A spring throws a 240 g packed parachute down out of a tube in an aircraft's belly, and a piston must pass the push on. The tube's bore is 106 mm; with the top of the pack as datum, the deck across the tube's top is 47 mm above, and six 24 mm holes in it let the air in behind the piston. The spring, 34 mm outside and of 2 mm wire, is centred on a 28 mm disc 3 mm thick under the deck, and pushes with 40 N packed and 9 N after 73 mm. There the piston must stop while the pack flies on: the tube has two opposite slots, 6 mm wide, for the heads of M3 cap screws that stand 38 mm above the datum when packed. It must not jam after months of waiting; 20 a year.

The piston has to be light, since its mass takes energy from the throw, and it must slide without jamming. I print it in PA12, which slides well dry and allows skirt, spring guide and screw bosses in one piece.

The outside is 105.4 mm, so there is 0.3 mm of play a side. The skirt fills the full 47 mm up to the deck, which limits the tilt to under 1°. Its wall is 1.6 mm, and six windows of 36 × 27 mm lighten it. The crown that presses on the pack is 3 mm.

A hollow post of 28 mm centres the spring, with 1 mm of play inside the coils. It ends at 36 mm, 8 mm short of the disc under the deck.

Two bosses with heat-set M3 inserts stand on solid strips between windows. Their screws go in through the tube's slots, so the tube's mouth stays clear for the pack.

The model, in build123d:

```python
"""Piston."""

from build123d import *

CHUTE_Y = 652
TUBE_D = 110
TUBE_WALL = 2
DECK_Z = 30
PISTON_Z, PISTON_CROWN, PISTON_PLAY = -17, 3, 0.6
STOP_Z = 21
SPRING_GUIDE_D = 28
SIDES = (1, -1)
TO_AFT = Rot(-90, 0, 0)


def to_side(side):
    return Rot(0, 90 * side, 0)


CHUTE = Pos(0, CHUTE_Y, 0)
SPRING_L = DECK_Z - PISTON_Z - PISTON_CROWN
PISTON_R = (TUBE_D - 2 * TUBE_WALL - PISTON_PLAY) / 2
PISTON = CHUTE * Pos(0, 0, PISTON_Z)
PISTON_STOPS = [CHUTE * Pos(side * (PISTON_R - 0.2), 0, STOP_Z) * to_side(side) for side in SIDES]


def peg(place, d, z, mode=Mode.ADD):
    """A cylinder between two heights along a place's z, in the part that is being built."""
    add(place * Solid.make_cylinder(d / 2, abs(z[1] - z[0]), Plane(origin=(0, 0, min(z)))), mode=mode)


def bore(place, d, z):
    peg(place, d, z, Mode.SUBTRACT)


def insert_hole(place, d=3, length=4):
    """The seat of a heat-set insert, and room under it for the screw's tip."""
    bore(place, d + 1, (1, -length - 2))


def turned(profile, axis=Axis.Z):
    """A polygon of (radius, length) points, revolved."""
    with BuildPart() as part:
        with BuildSketch(Plane.XZ if axis == Axis.Z else Plane.XY):
            Polygon(*profile, align=None)
        revolve(axis=axis)
    return part.part


r, guide = PISTON_R, SPRING_GUIDE_D / 2
high, post = DECK_Z - PISTON_Z, SPRING_L - 8
with BuildPart() as piston:
    add(turned([(0, 0), (r - 0.6, 0), (r, 0.6), (r, high - 0.6), (r - 0.6, high), (r - 1.6, high), (r - 1.6, PISTON_CROWN), (guide, PISTON_CROWN),
                (guide, post - 1), (guide - 1, post), (guide - 2, post), (guide - 2, PISTON_CROWN), (0, PISTON_CROWN)]))
    for turn in (0, 60, 120):
        with BuildSketch(Plane(Rot(0, 0, turn) * Pos(0, 0, high / 2 + 1) * TO_AFT).offset(r - 15)):
            RectangleRounded(36, high - 20, 8)
        with BuildSketch(Plane(Rot(0, 0, turn + 180) * Pos(0, 0, high / 2 + 1) * TO_AFT).offset(r - 15)):
            RectangleRounded(36, high - 20, 8)
        extrude(amount=20, mode=Mode.SUBTRACT)
    for place in PISTON_STOPS:
        seat = PISTON.inverse() * place
        peg(seat, 9, (-0.5, -7.5))
        bore(seat, 8, (0, 2))
        insert_hole(seat)

result = piston.part
```
